At the back of a cart's base, two fork sleeves 92 mm high stand 294 mm apart. One piece must tie them together and carry the cart's only post. The post is a 38.1 mm square tube with a 3 mm wall, centred between the sleeves and 81 mm ahead of the base's rear edge. It stands on this piece and is welded all round. A sloping brace sheet runs from the back of the post to the top of the rear edge, level with the sleeves' tops. The post carries a 68 kg coil, 670 N, and on a forklift nothing supports the piece except the sleeves. Rain can enter the post from above, and the cart lives outdoors. The year's need is 600.

Two jobs meet here: a seat for the post and an edge for the brace. One angle does both. Its foot lies on the ground and runs 118 mm forward, which leaves 18 mm in front of the post for the weld. Its upright is 92 mm high, flush with the sleeves.

It is S235 plate, 6.35 mm thick, laser cut and bent once. On forks, 670 N at the middle of 294 mm gives 49 N m. The foot alone, less its drain hole and without help from the upright, then sees 67 MPa. In 3 mm sheet the same sum gives about 298 MPa, past the yield of S235.

Plate this thick gets a 10 mm inside bend radius. An 8 mm hole under the post's centre drains it, well clear of the bend. The piece is welded in and powder coated with the frame.

The model, in FreeCAD:

```python
"""Rear member."""

import math

import FreeCAD as App
import Part
from FreeCAD import Vector

IN = 25.4
PLATE = 6.35
BASE_W, BASE_L = 678, 530
POCKET_W, POCKET_H = 192, 92  # takes a fork of 100 x 45 and more
GAP_W = BASE_W - 2 * POCKET_W
FOOT_L = 118
REAR_BEND_R = 10  # plate takes a wider bend
POST = 1.5 * IN
POST_Y = 430
FOOT_DRAIN_D, FOOT_DRAIN_AT = 8, BASE_L - POST_Y - POST / 2  # lets water out of the post

outer_r = REAR_BEND_R + PLATE

z0 = -GAP_W / 2
bend_center = Vector(-outer_r, outer_r, z0)
bend_dir = Vector(math.sqrt(0.5), -math.sqrt(0.5), 0)

p1 = Vector(-FOOT_L, 0, z0)
p2 = Vector(-outer_r, 0, z0)
p3 = Vector(0, outer_r, z0)
p4 = Vector(0, POCKET_H, z0)
p5 = Vector(-PLATE, POCKET_H, z0)
p6 = Vector(-PLATE, outer_r, z0)
p7 = Vector(-outer_r, PLATE, z0)
p8 = Vector(-FOOT_L, PLATE, z0)

profile = Part.Wire([
    Part.LineSegment(p1, p2).toShape(),
    Part.Arc(p2, bend_center + bend_dir * outer_r, p3).toShape(),
    Part.LineSegment(p3, p4).toShape(),
    Part.LineSegment(p4, p5).toShape(),
    Part.LineSegment(p5, p6).toShape(),
    Part.Arc(p6, bend_center + bend_dir * REAR_BEND_R, p7).toShape(),
    Part.LineSegment(p7, p8).toShape(),
    Part.LineSegment(p8, p1).toShape(),
])
member = Part.Face(profile).extrude(Vector(0, 0, GAP_W))

drain = Part.makeCylinder(
    FOOT_DRAIN_D / 2, PLATE + 2, Vector(-FOOT_DRAIN_AT, -1, 0), Vector(0, 1, 0)
)
member = member.cut(drain)

result = member
Part.show(result)
```
